Inside the top of a robot's sheet-metal body, a ledge has to hold the lid's magnetic catches and still let hands and the battery through.
- The body is 346 x 186 mm inside, with 25 mm corners, in 2 mm aluminium 5052. The ledge becomes a permanent part of it. Positions are from its middle, x lengthwise.
- Eight catches, 20 x 10 mm, sit on top: four at (±102, ±83) lying along x, and four at (±163, ±47) lying along y. Each has two M3 screws 10 mm apart, which reach 4.3 mm below the catch.
- Two more catches may be added at (0, ±83).
- The battery lifts straight out. It covers x = -151 to -83 and y = ±65.5.
- Each catch pulls up with 6 N. The lid and its load press down with 55 N.
- 300 a year, indoors.

The battery decides the opening. Its outer end is at x = -151, so the opening is 306 x 146 mm and leaves 2 mm there and 7.5 mm at the sides. That leaves a frame almost 20 mm wide, enough for a 10 mm catch with metal on both sides of its screws.

I cut it in one piece by laser from 4 mm aluminium 5052, the body's own alloy, so that it can be welded in. The outline is 0.1 mm smaller than the body all round, which places the ring and keeps the weld gap small. At 4 mm the plate gives the M3 screws four millimetres of thread, plenty for 6 N a catch, with no nuts to hold from below. The threads are cut after welding, so heat can't shift or clog them. There are 20, counting the two spare places.

CAD program (CadQuery, mm):

```python
"""Top rim."""

import math
import cadquery as cq

SHELL_L = 350
SHELL_W = 190
SHELL_R = 27
SHELL_T = 2
WELD_GAP = 0.1
CATCH_PITCH = 10
RIM_T, RIM_WIDE, RIM_CORNER = 4, 20, 8
CATCH_X, CATCH_Y = 102, 47
RIM_MID_X, RIM_MID_Y = SHELL_L / 2 - SHELL_T - RIM_WIDE / 2, SHELL_W / 2 - SHELL_T - RIM_WIDE / 2
CATCHES = [(i * CATCH_X, j * RIM_MID_Y, 0) for i in (-1, 1) for j in (-1, 1)] + [(i * RIM_MID_X, j * CATCH_Y, 90) for i in (-1, 1) for j in (-1, 1)]
SPARE_CATCHES = [(0, j * RIM_MID_Y, 0) for j in (-1, 1)]


def polar(r, degrees):
    return r * math.cos(math.radians(degrees)), r * math.sin(math.radians(degrees))


def catch_holes(catches):
    return [(x + dx, y + dy) for x, y, turn in catches for dx, dy in (polar(i * CATCH_PITCH / 2, turn) for i in (-1, 1))]


def shell_outline(inset):
    """The shell's outside, set in all round."""
    return cq.Sketch().rect(SHELL_L - 2 * inset, SHELL_W - 2 * inset).vertices().fillet(SHELL_R - inset).reset()


opening = (
    cq.Workplane("XY")
    .rect(2 * RIM_MID_X - RIM_WIDE, 2 * RIM_MID_Y - RIM_WIDE)
    .extrude(RIM_T)
    .edges("|Z")
    .fillet(RIM_CORNER)
)

rim = (
    cq.Workplane("XY")
    .placeSketch(shell_outline(SHELL_T + WELD_GAP))
    .extrude(RIM_T)
    .cut(opening)
    .faces(">Z")
    .workplane(origin=(0, 0, 0))
    .pushPoints(catch_holes(CATCHES + SPARE_CATCHES))
    .hole(3)  # M3
)

result = rim
```
